We need the outer skin of a fuel tank that also forms the front of the engine cover. The datum is the bottom of its front edge, on the middle line.

The engine's bonnet laps over it, starting 110 behind the datum. Inside, the bonnet is 396 wide and 453 high, with upper corners of radius 173. Stands 8 mm thick fit between skin and bonnet at both sides, and the skin is welded to them. Flat ends and a floor are welded inside. The front 55 mm is kept for instruments. The rest must hold at least 36 litres of diesel. A filler neck of 39.8 diameter goes through the top, 82 behind the front edge.

The engine's exhaust stands on the -Y side, about 275 behind the datum. Its flange comes within 28 of the skin, 89 to 126 up; its silencer, from about 195 up, comes within 40. The bonnet does not screen them fully: its side ends 150 up, and it has an air window from 215 to 330.

It shakes with the engine and is touched by hands. Two a year.

The bonnet and the 8 mm stands leave an arch 380 wide and 445 high. One sheet of 2 mm DC01 is rolled over the top, with inner corners of radius 163, so the gap to the bonnet stays even and there is no seam above the fuel. DC01 rolls and welds easily, and two a year justify no press tool.

The length is free. At 330 mm, less the 55 for instruments and the recess at the rear end, about 268 mm is left for fuel. Over an inner section of 0.154 m² that is 41 litres.

The blank is a plain rectangle of about 1,125 x 330. A 40 mm hole in the flat of the crown takes the filler neck. The outer edges are rounded to 0.5 by hand before painting, since people reach over them. The bottom stays open for the floor.

Bare sheet with fuel behind it would not be safe beside the exhaust. The flange lies 28 mm from the skin and the silencer 40; under load these can pass 300 °C, and diesel takes fire by itself at about 230. Were the whole side faced by metal at 350 °C, with 60 inside and no air moving, bare skin above the fuel would settle midway between the fourth powers: (623⁴ + 333⁴) / 2 gives 534 K, about 260 °C. So a heat shield of 1 mm DC01 stands 4 mm off the skin on that side, from 150 behind the datum to the rear edge and from 75 to 340 up. Behind it the skin takes up only a third of the difference: 333⁴ + (623⁴ - 333⁴) / 3 gives 492 K, about 220 °C. The air that rises through the gap cools it further.

The shield's blank is about 267 x 180. Its lower rear corner is cut off, to stay 5 clear of the stand, which is 8 thick and itself screens the skin under it. Five discs of 16 x 4 are welded to the skin, none of them behind flange or silencer, and the shield is plug-welded to them after the stand is on. Both faces of the gap are zinc-primed first, since no brush reaches them later. The shield is deburred and gets heat-resisting paint. It takes 5 of the 8 mm under the bonnet and leaves 3.

The model, in build123d:

```python
"""Tank shell, with the heat shield that is welded to it."""

import math
from collections import Counter, namedtuple
from build123d import *

Folded = namedtuple("Folded", "t start heading run")  # run: straights, and bends as (angle, inside radius)


def sin(a):
    return math.sin(math.radians(a))


def cos(a):
    return math.cos(math.radians(a))


def tan(a):
    return math.tan(math.radians(a))


def slope(rise, run):
    return math.degrees(math.atan2(rise, run))


def polar(r, a):
    return r * cos(a), r * sin(a)


def through(t, radius, *corners):
    """A folded section whose underside runs through these corners; the metal lies to its left."""
    legs = [(math.dist(a, b), slope(b[1] - a[1], b[0] - a[0])) for a, b in zip(corners, corners[1:])]
    run = [legs[0][0]]
    for (_, before), (length, after) in zip(legs, legs[1:]):
        turn = (after - before + 180) % 360 - 180
        setback = (radius + t * (turn > 0)) * tan(abs(turn) / 2)
        run[-1:] = [run[-1] - setback, (turn, radius), length - setback]
    return Folded(t, corners[0], legs[0][1], run)


EDGE_BREAK = 0.5  # cut edges that a hand meets are rounded with a hand-held flap disc, before the coat
NECK_D = 40
TANK_HALF = 190
TANK_H = 445
TANK_L = 330
TANK_R = 163
SHEET_T = 2
TANK_SHELL = through(SHEET_T, TANK_R, (TANK_HALF, 0), (TANK_HALF, TANK_H), (-TANK_HALF, TANK_H), (-TANK_HALF, 0))
FUEL_FILLER_X = -82
SHIELD_T = 1  # the heat shield stands between skin and exhaust, on the -Y side
SHIELD_GAP = 4
SHIELD_FROM = 150
SHIELD_LOW = 75
SHIELD_ARC = 21  # it follows the arch to 340 up, past the top of the bonnet's window
SHIELD = Folded(SHIELD_T, (-TANK_HALF - SHIELD_GAP, SHIELD_LOW), 90,
                [TANK_H - TANK_R - SHEET_T - SHIELD_LOW, (-SHIELD_ARC, TANK_R + SHEET_T + SHIELD_GAP)])
SHIELD_DISC_D = 16
SHIELD_DISCS = [(-165, 90), (-165, 180), (-165, 270), (-315, 170), (-315, 270)]  # none behind the flange or the silencer
STAND_CUT = [(-292, 65), (-340, 65), (-340, 186.6)]  # (x, z): the shield stays 5 clear of the stand
X = Vector(1, 0, 0)
Y = Vector(0, 1, 0)
STANDING = (Align.CENTER, Align.CENTER, Align.MIN)


def aim(at, way, across=None):
    """A place whose z points along way."""
    way = Vector(way).normalized()
    across = Vector(across) if across is not None else X if abs(way.X) < 0.9 else Y
    return Plane(at, (across - way * across.dot(way)).normalized(), way).location


def stations(folded):
    """Point and heading of a folded section's underside: at its start, and at the middle and end of each straight and bend."""
    point, heading = Vector(folded.start), folded.heading
    out = [(point, heading)]
    for part in folded.run:
        for _ in range(2):
            if isinstance(part, tuple):
                turn, radius = part[0] / 2, part[1] + folded.t * (part[0] > 0)
                point, heading = point + Vector(polar(2 * radius * sin(abs(turn) / 2), heading + turn / 2)), heading + turn
            else:
                point = point + Vector(polar(part / 2, heading))
            out.append((point, heading))
    return out


def folded_section(folded, plane=Plane.YZ):
    sides = [[p + Vector(polar(lift, heading + 90)) for p, heading in stations(folded)] for lift in (0, folded.t)]
    edges = [Edge.make_line(sides[0][k], sides[1][k]) for k in (0, -1)]
    for side in sides:
        for k, part in enumerate(folded.run):
            a, middle, b = side[2 * k:2 * k + 3]
            edges.append(Edge.make_three_point_arc(a, middle, b) if isinstance(part, tuple) else Edge.make_line(a, b))
    return plane * Face(Wire.combine(edges)[0])


def rod(a, b, d, mode=Mode.ADD):
    with Locations(aim(a, Vector(b) - Vector(a))):
        Cylinder(d / 2, math.dist(tuple(a), tuple(b)), align=STANDING, mode=mode)


def break_edges(sheet, t, radius):
    """Rounds the rims of both sides of the sheet at hand. With no radius it stays as it was cut."""
    if radius:
        sides = [face for face in sheet.faces() if face.area > 0.65 * t * sum(edge.length for edge in face.edges())]  # the cut faces are narrower
        uses = Counter(edge for face in sides for edge in face.edges())
        fillet([edge for edge, count in uses.items() if count == 1], radius)


edge_break = EDGE_BREAK

with BuildPart() as piece:
    extrude(folded_section(TANK_SHELL), TANK_L, dir=-X)
    break_edges(piece, SHEET_T, edge_break)
    rod((FUEL_FILLER_X, 0, TANK_H - 10), (FUEL_FILLER_X, 0, TANK_H), NECK_D, Mode.SUBTRACT)
    for x, z in SHIELD_DISCS:
        rod((x, -TANK_HALF, z), (x, -TANK_HALF - SHIELD_GAP, z), SHIELD_DISC_D)
    extrude(folded_section(SHIELD, Plane.YZ.offset(-SHIELD_FROM)), TANK_L - SHIELD_FROM, dir=-X)
    corner = Face(Wire.make_polygon([(x, -TANK_HALF - SHIELD_GAP / 2, z) for x, z in STAND_CUT]))
    extrude(corner, SHIELD_GAP, dir=-Y, mode=Mode.SUBTRACT)  # it starts in the gap, and so spares the skin

result = piece.part
```
